Job: hold two cable clamps upright beside a moving rod, so that three lines of 7 to 9 mm leave a robot's turning base without touching it.

Datum is the centre of the flat round cap it stands on, x forward, y left, z up, in mm.
- Cap: two M6 threads at (42.4, 38.1) and (21.4, 52.8). A rubber grommet of 52 mm diameter fills its middle.
- Clamps: their backs lie at x = 62, facing the centre, at heights 81 and 176. Each takes two M5 screws at y = 26 and 64, put in from outside.
- The rod sweeps everything up to y = 17. Stay between there and y = 75, and below z = 195.

Allow 50 N of cable pull along x at the upper clamp. Indoor air, constant motion. Yearly need: 1,000.

Two faces at right angles are all this needs, so it is one laser-cut strip of S235 with a single bend, then painted. No tool is required.

The strip is 50 mm wide, from y = 20 to 70. That carries both clamp screws and stays 3 mm off the rod's zone. It rises to 186 mm.

The cable pull bends the foot with 50 × 176 = 8,800 N mm. At 4 mm thickness, the section through the outer M6 hole has 43.4 × 4² / 6 = 116 mm³, which gives 76 MPa. S235 bears that with room for constant motion.

The foot's inner corner would reach to 23 mm from the centre and cut into the grommet, whose edge is at 26. A 10 mm chamfer there moves the edge out to almost 30.

The holes are plain clearance holes, 6.6 and 5.5 mm.

The model, in FreeCAD:

```python
"""Harness bracket."""

import math
import FreeCAD as App
import Part
from FreeCAD import Vector

CLEARANCE = {3: 3.4, 4: 4.5, 5: 5.5, 6: 6.6, 8: 9, 10: 11, 12: 13.5, 16: 18.5}


def polar(r, angle):
    return r * math.cos(math.radians(angle)), r * math.sin(math.radians(angle))


CROWN_SCREW_R = 57
BRACKET_X, BRACKET_TOE, BRACKET_CHAMFER, BRACKET_T, BRACKET_BEND, BRACKET_CLAMPS, BRACKET_TOP = 62, 12, 10, 4, 4, (81, 176), 186
BRACKET_SCREWS = [polar(CROWN_SCREW_R, angle) for angle in (42, 68)]
CLAMP_SCREWS = (26, 64)
CLAMP_ENDS = (CLAMP_SCREWS[0] - 6, CLAMP_SCREWS[1] + 6)


def rounded(*corners):
    """A polygon of corners (x, y, z) or (x, y, z, radius), all in one plane."""
    points, arcs = [Vector(*c[:3]) for c in corners], []
    for k, corner in enumerate(corners):
        here, radius = points[k], corner[3] if len(corner) > 3 else 0
        if not radius:
            arcs.append([here])
            continue
        back = (points[k - 1] - here).normalize()
        on = (points[(k + 1) % len(points)] - here).normalize()
        half = back.getAngle(on) / 2
        leg, rise = radius / math.tan(half), radius / math.sin(half) - radius
        arcs.append([here + back * leg, here + (back + on).normalize() * rise, here + on * leg])
    edges = []
    for arc, following in zip(arcs, arcs[1:] + arcs[:1]):
        if len(arc) == 3:
            edges.append(Part.Arc(*arc).toShape())
        edges.append(Part.LineSegment(arc[-1], following[0]).toShape())
    return Part.Face(Part.Wire(edges))


def bracket_foot(end, z):
    """The harness bracket from above, out to x = end; one corner keeps off the grommet."""
    near, far = CLAMP_ENDS
    return rounded(
        (BRACKET_TOE + BRACKET_CHAMFER, near, z, 3),
        (end, near, z, 3),
        (end, far, z, 3),
        (BRACKET_TOE, far, z, 3),
        (BRACKET_TOE, near + BRACKET_CHAMFER, z, 3),
    )


x, t, r = BRACKET_X, BRACKET_T, BRACKET_BEND
near, far = CLAMP_ENDS

side = rounded(
    (0, near, 0),
    (x + t, near, 0, r + t),
    (x + t, near, BRACKET_TOP),
    (x, near, BRACKET_TOP),
    (x, near, t, r),
    (0, near, t),
)
front = rounded(
    (0, near, -20, 3),
    (0, far, -20, 3),
    (0, far, BRACKET_TOP, 3),
    (0, near, BRACKET_TOP, 3),
)

part = side.extrude(Vector(0, far - near, 0))
part = part.common(bracket_foot(x + 20, -1).extrude(Vector(0, 0, BRACKET_TOP + 2)))
part = part.common(front.extrude(Vector(x + 20, 0, 0)))

holes = [Part.makeCylinder(CLEARANCE[6] / 2, t + 2, Vector(px, py, -1)) for px, py in BRACKET_SCREWS]
holes += [
    Part.makeCylinder(CLEARANCE[5] / 2, t + 2, Vector(x - 1, y, z), Vector(1, 0, 0))
    for y in CLAMP_SCREWS
    for z in BRACKET_CLAMPS
]

result = part.cut(holes).removeSplitter()
Part.show(result)
```
